An observation drone needs more side area low down at its tail. Please design the small fixed fin that hangs under each of the two tail sleeves.

The sleeve is round and runs fore and aft. Measured from its front mouth, it is 28.6 mm in diameter from 10 to 210 mm, then tapers to 20 mm at 245 mm and ends at 268 mm. From 192 to 206 mm a boss for the rudder's hinge rod stands out of its outboard side, 39° below the horizontal. With its screw it reaches 18.4 mm from the axis, and both must stay free. The fin points straight down from the sleeve and must not be drilled into it, since a tube and a servo lead run inside.

We want at least 0.012 m² of side area below the sleeve, as far aft as practical. Nothing may hang lower than 170 mm below the sleeve's axis, or it strikes the ground when the nose lifts.

At 30 m/s the side load is about 8 N. The fin lives outdoors and gets knocked in handling. Eighty are needed each year.

With no holes allowed in the sleeve, the fin is bonded on. A saddle 107 mm long and 1.25 mm thick wraps 107° of the sleeve with a 0.05 mm glue gap all round, so the joint resists the sideways rocking. It ends 189 mm from the mouth, 3.5 mm ahead of the hinge rod's boss.

The blade's chord shrinks from 160 mm at the top to 58 mm near the bottom, and it is swept back so that the lower area sits further aft. It ends 151 mm below the axis and gives about 0.014 m². The section is symmetrical and 9 % thick.

It is sintered in PA12 and painted, because the saddle and the hollow blade come out in one piece without tooling. Skins are 1 mm over the hollow, which runs from 10 to 65 % of the chord. The leading and trailing edges are solid and take the knocks. The hollow opens at the saddle, which lets the powder out, and the sleeve closes it when the fin is bonded on.

The part in FreeCAD (millimetres):

```python
"""Fin.

The origin is on the sleeve's axis, 117 aft of its front mouth; x to port, y aft, z up.
The sleeve's cut counts from the aircraft's datum, 1297 (TAIL_Y) ahead of the origin; there the mouth is at 1180.
"""

import math
import FreeCAD as App
import Part
from FreeCAD import Vector

PORT = Vector(1, 0, 0)
FORE = Vector(0, -1, 0)
AFT = Vector(0, 1, 0)
UP = Vector(0, 0, 1)
DOWN = Vector(0, 0, -1)


def frame(origin, x_dir, z_dir):
    return App.Placement(Vector(*origin), App.Rotation(x_dir, z_dir.cross(x_dir), z_dir, "ZXY")).toMatrix()


BOND = 0.1  # added to the sleeve's diameter: a glue line of 0.05
SPAR_AT = 0.30
TAIL_Y = 1297
TAIL_SKIN = 1.0
SLEEVE_D = 28.6
FIN = [(5, 18, 160), (142, 74, 58), (151, 86, 34)]  # depth, y, chord


def station(y):
    """The frame across the aircraft at y: its y is up, its z forward."""
    return frame((0, y, 0), PORT, FORE)


def turned(profile):
    """A solid of revolution about z from (diameter, z) corners."""
    points = [Vector(d / 2, 0, z) for d, z in profile]
    face = Part.Face(Part.makePolygon(points + points[:1]))
    return face.revolve(Vector(0, 0, 0), Vector(0, 0, 1), 360)


def half_depth(u, chord, thick):
    # The trailing edge keeps 1.1
    return 5 * thick * chord * (0.2969 * math.sqrt(u) - 0.126 * u - 0.3516 * u ** 2 + 0.2843 * u ** 3 - 0.1036 * u ** 4) + 0.55 * u


def foil(chord, thick, inset=0.0, cell=(0, 1)):
    """A NACA section about the point at SPAR_AT of its chord, or a cell of it that far inside the skin."""
    def point(s):
        u = s * s
        return Vector((u - SPAR_AT) * chord, half_depth(u, chord, thick) * (1 if s > 0 else -1), 0)

    def curve(s0, s1, count):
        steps = [s0 + (s1 - s0) * k / count for k in range(count + 1)]
        points = [point(s) + (point(s + 1e-4) - point(s - 1e-4)).normalize().cross(UP) * inset for s in steps]
        spline = Part.BSplineCurve()
        spline.interpolate(Points=points, Parameters=[float(k) for k in range(count + 1)])
        return spline

    front, back = (math.sqrt(u) for u in cell)
    skins = [curve(back, front, 5), curve(-front, -back, 5)] if front else [curve(back, -back, 24)]
    edges = []
    for a, b in zip(skins, skins[::-1]):
        edges += [a.toShape(), Part.LineSegment(a.EndPoint, b.StartPoint).toShape()]
    return Part.Wire(edges)


def blade(rows, inset=0.0, cell=(0, 1)):
    sections = [foil(chord, 0.09, inset, cell).transformed(frame((0, y, -depth), AFT, DOWN)) for depth, y, chord in rows]
    return Part.makeLoft(sections, True, True)


# saddle
radius = SLEEVE_D / 2 + 1.3
left = Vector(-30, -22, 0).normalize() * radius
right = Vector(30, -22, 0).normalize() * radius
sector = Part.Wire([
    Part.LineSegment(Vector(0, 0, 0), left).toShape(),
    Part.Arc(left, Vector(0, -radius, 0), right).toShape(),
    Part.LineSegment(right, Vector(0, 0, 0)).toShape(),
])
saddle = Part.Face(sector).transformed(station(72)).extrude(FORE * 107)

fin = blade(FIN).fuse(saddle).removeSplitter()
fin = fin.cut(blade(FIN[:2], TAIL_SKIN, (0.1, 0.65)))
sleeve = turned([(0, 1200), (SLEEVE_D + BOND, 1200), (SLEEVE_D + BOND, 1390), (20 + BOND, 1425), (20, 1440), (0, 1440)])
fin = fin.cut(sleeve.transformed(frame((0, -TAIL_Y, 0), UP, AFT))).removeSplitter()

result = fin
Part.show(result)
```
